- Carries an upright M8 bolt on the outside of a cart's leg, as a docking mark that can be set in height.
- The leg is a steel tube 40 mm square with 2 mm walls and corners rounded to 4 mm, which leaves a flat face 32 mm wide; the lug's underside is 150 mm above the floor.
- The bolt's axis stands 16 mm out from that face. It is 30 mm long, with its head up, and a nut 13 mm across flats locks it from above.
- A spanner must turn the nut beside the leg.
- Load: touches of up to 100 N on the bolt's head.
- People pass close by, so no sharp corners.
- 200 a year.

The bolt is set by turning, so the lug itself has to be the nut. I cut it from 10 mm S235, which gives an M8 thread 1.25 diameters of length, and the lock nut holds the setting.

It is a plain 28 x 28 mm plate with the hole 16 mm from its welded edge. The nut measures 15 mm over its corners, so 8.5 mm stays free toward the leg for the spanner. Beyond the hole's edge there is 8 mm of steel.

A side push of 100 N, 30 mm up, bends the root with 3 N m. The section has 28 x 10² / 6 = 467 mm³, so the stress is 6.4 MPa.

The 28 mm width leaves only 2 mm of the leg's flat on each side, so the fillet welds run along the lug's top and underside, 28 mm each. The two outer corners are rounded to 4 mm and the piece is tumbled before welding. It is powder-coated with the cart, with the thread plugged so that the bolt still turns.

The model, in CadQuery:

```python
"""Dock lug. x = 0 is the leg's face; z = 0 is the lug's underside, 150 above the floor."""

import cadquery as cq

result = (
    cq.Workplane("XY")
    .box(28, 28, 10, centered=(False, True, False))
    .edges("|Z and >X")
    .fillet(4)
    .moveTo(16, 0)
    .circle(4)
    .cutThruAll()
)
```
